Eight cables rise through the middle of the robot's swing joint. They need a fixed guard between them and the gear that spins round them, and the joint's grease must not reach them.

Heights count from the underside of the pedestal's deck. The deck is 20 mm thick there, with a 56 mm H7 bore, open from below before the arm is bolted down. A hollow gear with a 58 mm bore turns round the guard from 70 to 151 mm. A 55 × 72 × 7 mm lip seal sits in the turret from 152 to 159 mm, in a boss that ends at 163 mm; it turns round the guard at up to 148°/s.

Two acetal liners go in from the ends. They fit a 50 mm bore, and each has a snap bead 0.4 mm high and 2 mm wide, starting 3 mm from the end. The only load is the cables' rubbing and pull.

Between the liners' 50 mm and the seal's 55 mm there is room for a 2.5 mm wall, which leaves 1.5 mm to the spinning gear. A steel tube does that easily, so it is turned from C45 tube.

The foot is 56.08 mm, pressed into the deck over its full 20 mm. The press holds the tube and shuts that joint to grease. A 62 mm collar, 4 mm thick, bears on the deck's underside and sets the height; the tube goes in from below.

The upper end reaches 170 mm, 7 mm beyond the seal's boss, so cables leave it clear of the turning edge. The seal slides at only 2.58 rad/s × 27.5 mm = 0.07 m/s, so the turned surface isn't hardened.

Inside each end a groove 3 mm wide and 0.5 mm deep takes the liner's bead and leaves at least 2 mm of wall.

The part in CadQuery (millimetres):

```python
"""Column tube. z counts from the floor under the pedestal; the deck's underside, from which the brief counts, lies at z = 70."""

import cadquery as cq

DECK_BOTTOM = 70

RV_1_OUTPUT = 52
RV_1_SEAT = 142
PRESS_1 = 0.08

CARRIER_1_Z = RV_1_SEAT - RV_1_OUTPUT
TUBE_1_D, TUBE_1_SEAT_D, TUBE_1_BORE, TUBE_1_TOP = 55, 56, 50, 240
TUBE_1_START = DECK_BOTTOM - 4
COLLAR_D = 62
EDGE = 1


def bead_grooves(start_z, top, bore):
    """Start, width and diameter of the groove inside each end of a cable tube."""
    start, width, depth = BEAD_GROOVE
    return [(z, width, bore + 2 * depth) for z in (start_z + start, top - start - width)]


BEAD_GROOVE = (2.7, 3, 0.5)

collar_r = COLLAR_D / 2
seat_r = (TUBE_1_SEAT_D + PRESS_1) / 2
tube_r = TUBE_1_D / 2
bore_r = TUBE_1_BORE / 2

result = (
    cq.Workplane("XZ")
    .polyline([
        # outside, upward
        (collar_r - EDGE, TUBE_1_START),
        (collar_r, TUBE_1_START + EDGE),
        (collar_r, DECK_BOTTOM - EDGE),
        (collar_r - EDGE, DECK_BOTTOM),
        (seat_r, DECK_BOTTOM),
        (seat_r, CARRIER_1_Z - (seat_r - tube_r)),
        (tube_r, CARRIER_1_Z),
        (tube_r, TUBE_1_TOP - EDGE),
        (tube_r - EDGE, TUBE_1_TOP),
        # bore, downward
        (bore_r + EDGE, TUBE_1_TOP),
        (bore_r, TUBE_1_TOP - EDGE),
        (bore_r, TUBE_1_START + EDGE),
        (bore_r + EDGE, TUBE_1_START),
    ])
    .close()
    .revolve(360, (0, 0), (0, 1))
)

for z, width, d in bead_grooves(TUBE_1_START, TUBE_1_TOP, TUBE_1_BORE):
    result = result.cut(cq.Workplane("XY").workplane(offset=z).circle(d / 2).extrude(width))
```
